- Seals the gap between a water tank's filler neck and the cabinet's top cover, so that spilt water stays outside.
- Datum: neck axis, top edge of the neck (z = 0).
- Neck: polypropylene, 104 mm outside diameter, upright.
- Cover: 1 mm painted steel, its upper face at z = −2, with a 110 mm hole round the neck.
- A push-in cap closes the neck; its flange, 114 mm across, comes down to z = 0.
- Fitted from above by hand, after the cover is on. It must stay put when the cap is pulled with 20 N.
- Neck and hole may be slightly off centre.
- Water, 70% ethanol, a warm cabinet.
- Two a machine, 6,000 a year.

The gap is 3 mm wide and never quite even, so a soft ring that is squeezed in it seals better than a fitted one. The collar's wall is 3.5 mm thick, with a 103 mm bore that stretches over the 104 mm neck. Pushed into the 110 mm hole, it is compressed by 0.5 mm all round and takes up small errors of centring.

A flange reaches 6 mm over the cover and slopes down at its edge, so water runs off onto the paint. Its top is level with the neck and lies under the cap's flange. Below the sheet, a bead 0.8 mm proud snaps under the hole's edge and holds the collar when the cap is pulled. The wall tapers beneath the bead, which lets it enter from above.

Silicone bears the warmth and the ethanol. It is compression-moulded, and the bead is small enough to be stretched out of the mould.

CAD program (CadQuery, mm):

```python
"""Filler collar."""

import cadquery as cq

SKIN = 1
TANK_WALL = 2
NECK_D = 100
COLLAR_T = 2
COLLAR_WALL = 3
COLLAR_R = NECK_D / 2 + TANK_WALL + COLLAR_WALL

r, bore, cover = COLLAR_R, COLLAR_R - COLLAR_WALL - 0.5, -COLLAR_T
collar = (
    cq.Workplane("XZ")
    .polyline([
        (bore, 0), (bore, cover - 4), (r - 1, cover - 4), (r + 0.8, cover - SKIN), (r, cover - SKIN), (r, cover), (r + 6, cover),
        (r + 6, cover + 1), (r + 3, 0),
    ])  # squeezed between neck and top cover, so that spills stay outside
    .close()
    .revolve(360, (0, 0, 0), (0, 1, 0))
)

result = collar
```
